Two of these carry a humanoid's chest on its waist-tilt axis, back to back, each turned by its own drive. Datum: the tilt axis at mid-width, y outward, z up.

The drive's output face is at y 22: 50 mm across, with four M5 threads 6 mm deep on a 41 mm circle, and a 10 mm tube standing 3 mm proud that can centre the part. Between drive and tongue stands a fixed cheek, y 13.5 to 23.5, with a 52 mm hole. The chest floor rests at z 52; its M5 screws come down at x −26, 0 and 26, y 7. Cables of 4 mm leave the tube and must get out forwards between the pair, which may not cross y 0.

Each side sees 113 N m at peak and about 200 N of weight. Quantity: 200 a year.

The torque enters at a round face and leaves along a straight edge. A flat plate with a boss does that, milled from 7075-T6 and anodised.

The plate lies at y 2 to 12, 1.5 mm clear of the fixed cheek. Its 10 mm thickness puts the floor's M5 threads in the middle of the edge. A 50 mm boss reaches through the cheek's hole to the drive, with 1 mm clear all round.

Four M5 screws go in from the inner face. Their heads are sunk 6 mm, which leaves 14 mm clamped, and each takes 113 / (4 × 0.0205) = 1.4 kN of shear. The outline is a 27 mm radius round the axis, widening to 70 mm under the floor.

A 10.1 mm bore centres on the drive's tube and opens to 18 mm. From there a groove 12 mm high and 4 mm deep runs across the inner face and leads the cables out.

The part in FreeCAD (millimetres):

```python
"""Chest tongue."""

import math
import FreeCAD as App
import Part
from FreeCAD import Vector

Y, Z = Vector(0, 1, 0), Vector(0, 0, 1)
FAR = 500
CLEAR = {2: 2.4, 2.5: 2.9, 3: 3.4, 4: 4.5, 5: 5.5, 6: 6.6}
PITCH = {2: 0.4, 2.5: 0.45, 3: 0.5, 4: 0.7, 5: 0.8, 6: 1, 8: 1.25, 10: 1.5}
COUNTERBORE = {2: 4.2, 2.5: 4.9, 3: 6.1, 4: 7.6, 5: 9.2, 6: 11}

TUBE = 10
OUTPUT_D = 50
OUTPUT = (41, 4, 5)
CABLE_BORE = TUBE + 0.1  # it centres on the tube that stands out of a module
WAIST_Y = 22
TONGUE_R = 27
TONGUE_X = 35
TONGUE_SCREWS = (-26, 0, 26)
TONGUE_Y = (2, 12)
FLOOR_Z = 52


def polar(r, degrees):
    return r * math.cos(math.radians(degrees)), r * math.sin(math.radians(degrees))


def bolt_circle(pattern):
    """The places of (pitch circle, count, thread); the first lies half a step off the axis."""
    return [polar(pattern[0] / 2, 180 / pattern[1] + 360 * k / pattern[1]) for k in range(pattern[1])]


def drill(point, way, d, depth):
    return Part.makeCylinder(d / 2, depth, point, way)


def tap(point, way, d, depth):
    """A blind thread of that depth, with the core hole and the drill's point under it."""
    core, end = d - PITCH[d], depth + 3 * PITCH[d]
    tip = Part.makeCone(core / 2, 0, 0.3 * core, point + way * end, way)
    return drill(point, way, d, depth).fuse(drill(point, way, core, end)).fuse(tip)


def counterbore(point, way, screw, sunk, depth):
    return drill(point, way, COUNTERBORE[screw], sunk).fuse(drill(point, way, CLEAR[screw], depth))


# The flanks run from the floor plate tangentially into the round end
shoulder_z = FLOOR_Z - 10
normal = math.degrees(math.atan2(shoulder_z, TONGUE_X) - math.acos(TONGUE_R / math.hypot(TONGUE_X, shoulder_z)))
u, v = polar(TONGUE_R, normal)
y0, y1 = TONGUE_Y
right, left = Vector(u, y0, v), Vector(-u, y0, v)
round_end = Part.Arc(left, Vector(0, y0, -TONGUE_R), right).toShape()
flanks = Part.makePolygon([
    right,
    Vector(TONGUE_X, y0, shoulder_z),
    Vector(TONGUE_X, y0, FLOOR_Z),
    Vector(-TONGUE_X, y0, FLOOR_Z),
    Vector(-TONGUE_X, y0, shoulder_z),
    left,
])
tongue = Part.Face(Part.Wire([round_end] + flanks.Edges)).extrude(Y * (y1 - y0))
tongue = tongue.fuse(Part.makeCylinder(OUTPUT_D / 2, WAIST_Y - y1, Vector(0, y1, 0), Y)).removeSplitter()

tongue = tongue.cut(Part.makeBox(80, y0 + 4, 12, Vector(-40, 0, -6)))  # cable way
tongue = tongue.cut(drill(Vector(), Y, 18, y1))
tongue = tongue.cut(drill(Vector(), Y, CABLE_BORE, FAR))
for x, z in bolt_circle(OUTPUT):
    tongue = tongue.cut(counterbore(Vector(x, y0, z), Y, 5, 6, FAR))
for x in TONGUE_SCREWS:
    tongue = tongue.cut(tap(Vector(x, sum(TONGUE_Y) / 2, FLOOR_Z), Z * -1, 5, 10))

result = tongue.removeSplitter()
Part.show(result)
```
